- With its switch OFF, a rotary handle on top of a steel box must be lockable by a padlock with an 8 mm shackle. This fixed piece is the padlock's anchor.
- Datum: the handle's axis at the box's top face; x right, y back, z up, in mm.
- Handle: in OFF its 9 mm padlock hole is at (-50, 0). The arm's underside is at z 38. Below that, its hub sweeps a radius of 29.
- Box top: 2 mm sheet, with 4 mm rivets at (-41.5, -50) and (-31.5, -50).
- Keep clear of a rivet head 9 across at (-13.9, -51) and of the door, which reaches back to y -62.
- Someone may force the locked handle with 160 N at 125 mm. At the shackle that is 160 x 125/50 = 400 N, toward the back.
- 2,000 a year; dry rooms.

The shackle should pass through handle and anchor close together, so the top plate lies at z 34.5, 3.5 mm under the arm. The rivets are 50 mm nearer the door than the hole. A Z-shaped strip joins the two: a foot on the box, an upright at y -28, and a plate reaching back under the arm.

The 400 N bends the upright at its root: 400 x 30.5/(28 x 4²/6) = 163 MPa. In 4 mm S355 steel that is under half the yield and leaves room for the twist from the hole's offset. The 28 mm width also keeps the foot 1.6 mm from the neighbouring rivet head.

A rounded tongue, 20 mm wide, carries the 9 mm hole out to the left with 5.5 mm of metal round its end. The plate is cut back to a 30 mm radius about the handle's axis, so the hub's corners pass with 1 mm to spare.

It is laser-cut, bent and zinc plated.

CAD program (CadQuery, mm):

```python
"""Padlock bracket.

The origin is in the middle of the upright, on the box's top face: (-34, -28, 0) from the handle's axis. The axes point the same way as the brief's.
"""

import cadquery as cq

LEVER_T = 3
CRANK_T = 4
DOOR_H = 438
DOOR_Z = 20
TOP = DOOR_Z + DOOR_H
BOX_H = 432.5
BOX_Z = DOOR_Z + 2.5
LID = BOX_Z + BOX_H
ROTOR_Y = 79
SHAFT = (-52, ROTOR_Y)
HANDLE_Z = TOP + 11
HANDLE_H = 27
PADLOCK_R = 50
PADLOCK_D = 9
LOCK_X, LOCK_Y, LOCK_W, LOCK_HOLES = -86, 51, 28, [(-7.5, -22), (2.5, -22)]


m, top = CRANK_T / 2, HANDLE_Z + HANDLE_H - LEVER_T - 3.5 - LID
x, y = SHAFT[0] - LOCK_X, SHAFT[1] - LOCK_Y

# The bent strip, with its inner bends and then its outer bends
strip = (
    cq.Workplane("YZ")
    .polyline([
        (-29, 0), (m, 0), (m, top - CRANK_T), (y + 10, top - CRANK_T),
        (y + 10, top), (-m, top), (-m, CRANK_T), (-29, CRANK_T),
    ])
    .close()
    .extrude(LOCK_W / 2, both=True)
    .edges("|X")
    .filter(lambda e: abs(e.Center().y) < CRANK_T and 1 < e.Center().z < top - 1)
    .fillet(CRANK_T)
    .edges("|X")
    .filter(lambda e: abs(e.Center().y) < CRANK_T and not 1 < e.Center().z < top - 1)
    .fillet(2 * CRANK_T)
)

bar = (
    cq.Workplane("XY", origin=(0, 0, top))
    .center((x - PADLOCK_R) / 2, y)
    .slot2D(PADLOCK_R - x + 20, 20)
    .extrude(-CRANK_T)
)

holes = (
    cq.Workplane("XY")
    .pushPoints(LOCK_HOLES)
    .circle(4.1 / 2)
    .pushPoints([(x - PADLOCK_R, y)])
    .circle(PADLOCK_D / 2)
    .pushPoints([(x, y)])
    .circle(60 / 2)  # room for the handle's hub
    .extrude(top)
)

result = strip.union(bar).cut(holes)
```
